Please design the main member of a 300 mm caliper, with its fixed jaw in one piece. Take x = 0 at the fixed measuring face and y = 0 at the lower guide edge.

- A slider 69 mm long runs on the lower edge, opening to x = 301. Its channel is 5.00 mm thick and wants 0.03 mm of play. A spring gib in it bears on the upper edge, at y = 18.
- The moving jaw reaches y = -150. Its last 10 mm is a nib with a 5 mm radius on the back; the closed pair must gauge 10 mm.
- A scale strip, 13.8 mm wide and 0.5 mm thick, is glued on the front with 0.05 mm of epoxy. It must lie 0.05 mm below the guide faces and slide 0.5 mm either way for setting.
- A clamp must still find the upper edge at x = 387.5.
- An M3 stop screw enters the back at x = 372.5, y = 9.

Tip load is 10 N. Expect coolant and iron dust. We need 1,500 a year, without dies.

This is one L-shaped plate of stainless 420, laser-cut from 6 mm stock, hardened throughout and ground, so guide edges and measuring face resist wear and coolant. Ground thickness is 4.97 mm, which leaves the 0.03 mm of play.

The front has a recess 14 mm wide and 0.6 mm deep, the sum of strip, glue and set-back. It leaves a 2 mm land on each side for the slider, and is open at both ends so that the strip can be shifted.

The tail ends at x = 391.5, 4 mm past the last clamp position. The jaw is 18.5 mm wide for stiffness and narrows from 114 mm down to 6 mm, so that the tips can reach into a counterbore. Its nib repeats the 5 mm radius over 10 mm, and the two together make the gauge. A relief of 0.8 mm radius in the inside corner lets the grinding wheel finish both faces.

The part in CadQuery (millimetres):

```python
"""Beam."""

import math

import cadquery as cq

RANGE = 300
LENGTH, BEAM_W = 410, 18
CHANNEL_T, PLAY = 5, 0.03  # the beam is ground to suit its slider
BEAM_T = CHANNEL_T - PLAY
LAND = 2
SUNK = 0.05  # the scale lies so far below the lands
JAW_L, JAW_W = 150, 18.5
SCOOP_AT, NECK_W = 114, 6
NIB_L, NIB_R = 10, 5  # the closed nibs are a 10 mm inside gauge
RELIEF_R = 0.8  # run-out for the grinding wheel
STRIP_T = 0.5
GLUE_LINE = 0.05
RECESS = SUNK + STRIP_T + GLUE_LINE
SLIDER_L = 69
STOP_D = 3
STOP_HEAD_D = 5
FULL_OPEN = RANGE + 1
STOP_X = FULL_OPEN + SLIDER_L + STOP_HEAD_D / 2


def jaw(side, root):
    """A jaw whose measuring face is x = 0 and whose back lies toward side."""
    # the scoop leaves the neck parallel to the measuring face
    width, height = JAW_W - NECK_W, JAW_L - NIB_L - SCOOP_AT
    scoop_r = (width**2 + height**2) / (2 * width)
    half_angle = math.asin(height / scoop_r) / 2
    scoop_mid = (
        side * (NECK_W + scoop_r * (1 - math.cos(half_angle))),
        NIB_L - JAW_L + scoop_r * math.sin(half_angle),
    )
    blade = (
        cq.Workplane("XY")
        .moveTo(side * JAW_W, -SCOOP_AT)
        .lineTo(side * JAW_W, -root)
        .lineTo(0, -root)
        .lineTo(0, NIB_L - JAW_L)
        .lineTo(side * NECK_W, NIB_L - JAW_L)
        .threePointArc(scoop_mid, (side * JAW_W, -SCOOP_AT))
        .close()
        .extrude(BEAM_T / 2, both=True)
    )
    nib = (
        cq.Workplane("XZ", origin=(0, NIB_L - JAW_L, 0))
        .circle(NIB_R)
        .extrude(NIB_L)
        .intersect(
            cq.Workplane("XY", origin=(side * NIB_R, NIB_L / 2 - JAW_L, 0))
            .box(2 * NIB_R, NIB_L, BEAM_T)
        )
    )
    return blade.union(nib)


fixed_jaw = jaw(-1, 0)
relief = cq.Workplane("XY").circle(RELIEF_R).extrude(BEAM_T, both=True)
# the scale lies between two lands
scale_recess = (
    cq.Workplane("XY", origin=(-JAW_W, LAND, BEAM_T / 2 - RECESS))
    .box(LENGTH, BEAM_W - 2 * LAND, RECESS, centered=False)
)
# stop screw
stop_hole = (
    cq.Workplane("XY")
    .center(STOP_X, BEAM_W / 2)
    .circle(STOP_D / 2)
    .extrude(BEAM_T, both=True)
)

result = (
    cq.Workplane("XY", origin=(-JAW_W, 0, 0))
    .box(LENGTH, BEAM_W, BEAM_T, centered=(False, False, True))
    .union(fixed_jaw)
    .cut(relief)
    .cut(scale_recess)
    .cut(stop_hole)
)
```
